- Drives one finger of an escapement, 8.2 mm each way, in an 8 mm bore. Air up to 0.7 MPa: 35 N out, 26.6 N in.
- Datum: the face toward the rod, finger out; z toward the head.
- Rod bearing: 4.0 mm bore, z -12.0 to -4.1, with a 4 mm lip seal just above it. The rod goes in through that seal.
- Finger lug: z -25.4 to -20.8, with a fork 2.3 mm wide that slips on from the side. No side load may pass between them.
- The cavity ends at z -28.8.
- Stops: a 1 mm urethane washer, 3.8 mm inside, under the head; a 4.5 mm urethane disc at z 17.4.
- It carries a seal 8 x 5 x 1.8, a split guide ring 8 x 6 x 1.9 and a ring magnet 7 x 4 x 2.5, which must not take the blow.
- 4,000 a year.

Piston and rod are one piece of 303 stainless, turned in one chucking against a centre, so head and rod share an axis. The rod is ground to 3.96 mm for its 4.0 mm bearing.

A plain neck makes the joint with the finger: 2 mm across and 4.75 mm long, against a 2.3 mm fork and a 4.6 mm lug. That leaves 0.15 mm of float to each side and 0.15 mm of end play. The pull gives 26.6 / 3.14 = 8.5 MPa in it. A 2 mm collar below carries that pull. Cones at the tip, behind the collar and at the shoulder start at 3.26 mm, inside the seal's lip, so no edge cuts it on the way in.

The head is 7.7 mm across, with 2 mm grooves for seal and guide ring. The magnet sits on a 3.8 mm spigot that stands 0.3 mm above it, and this spigot meets the upper bumper.

The part in OpenSCAD (millimetres):

```openscad
// Piston. Piston and rod in one; the neck at the rod's end lies in the finger's fork.

$fn = 96;

EDGE = 0.2;  // broken edges
LEAD = 0.3;  // lead-in chamfers
BORE = 8;
ROD = 4;
GLAND_Z = 31.4;
RUN = 0.04;
GLUE = 0.2;
PISTON_SEAL_ID = 5;  // pneumatic seal with a lip each way
PISTON_SEAL_H = 1.8;
LUG_TOP = 17.8;
LUG_T = 4.6;
GLAND_L = 6.2;
PISTON_D = 7.7;
PISTON_L = 9.2;
LAND = 0.8;
SEAL_GROOVE_W = PISTON_SEAL_H + 0.2;
WEAR_W = 2;
WEAR_ID = 6;
WEAR_PLAY = 0.08;
WEAR_Z = 2 * LAND + SEAL_GROOVE_W;
MAGNET_ID = 4;
MAGNET_Z = WEAR_Z + WEAR_W + LAND;
NECK_D = 2;
NECK_PLAY = 0.15;
COLLAR_L = 2;
// cones at the rod's tip, its shoulder and behind its collar, which start inside the seal's free lip
ROD_LEAD = 0.35;
ROD_LEAD_L = 1;
COLLAR_LEAD_L = 0.6;
ROD_BUMPER_T = 1;
PISTON_Z = GLAND_Z + GLAND_L + ROD_BUMPER_T;
NECK_TOP = LUG_TOP - PISTON_Z;
NECK_LOW = NECK_TOP - LUG_T - NECK_PLAY;
ROD_END = NECK_LOW - COLLAR_L;
CENTRE_DEEP = 1;  // 60 degree centre hole in the rod's end
PISTON_GROOVES = [  // diameter, from, to
    [PISTON_SEAL_ID, LAND, LAND + SEAL_GROOVE_W],
    [WEAR_ID - WEAR_PLAY, WEAR_Z, WEAR_Z + WEAR_W]
];

rod = ROD - RUN;
spigot = MAGNET_ID - GLUE;
centre = 2 * CENTRE_DEEP * tan(30);
point = rod - 2 * ROD_LEAD;

// Half section through (diameter, z) points
module half_section(profile) {
    polygon([for (p = profile) [p[0] / 2, p[1]]]);
}

module piston() {
    rotate_extrude()
        difference() {
            half_section([
                [0, ROD_END + CENTRE_DEEP],
                [centre, ROD_END],
                [point, ROD_END],
                [rod, ROD_END + ROD_LEAD_L],
                [rod, NECK_LOW - COLLAR_LEAD_L],
                [point, NECK_LOW],
                [NECK_D, NECK_LOW],
                [NECK_D, NECK_TOP],
                [point, NECK_TOP],
                [rod, NECK_TOP + ROD_LEAD_L],
                [rod, 0],
                [PISTON_D - 2 * EDGE, 0],
                [PISTON_D, EDGE],
                [PISTON_D, MAGNET_Z - EDGE],
                [PISTON_D - 2 * EDGE, MAGNET_Z],
                [spigot, MAGNET_Z],
                [spigot, PISTON_L - LEAD],
                [spigot - 2 * LEAD, PISTON_L],
                [0, PISTON_L]
            ]);
            // Grooves for the seal and the wear ring
            for (g = PISTON_GROOVES)
                translate([g[0] / 2, g[1]])
                    square([BORE, g[2] - g[1]]);
        }
}

piston();
```
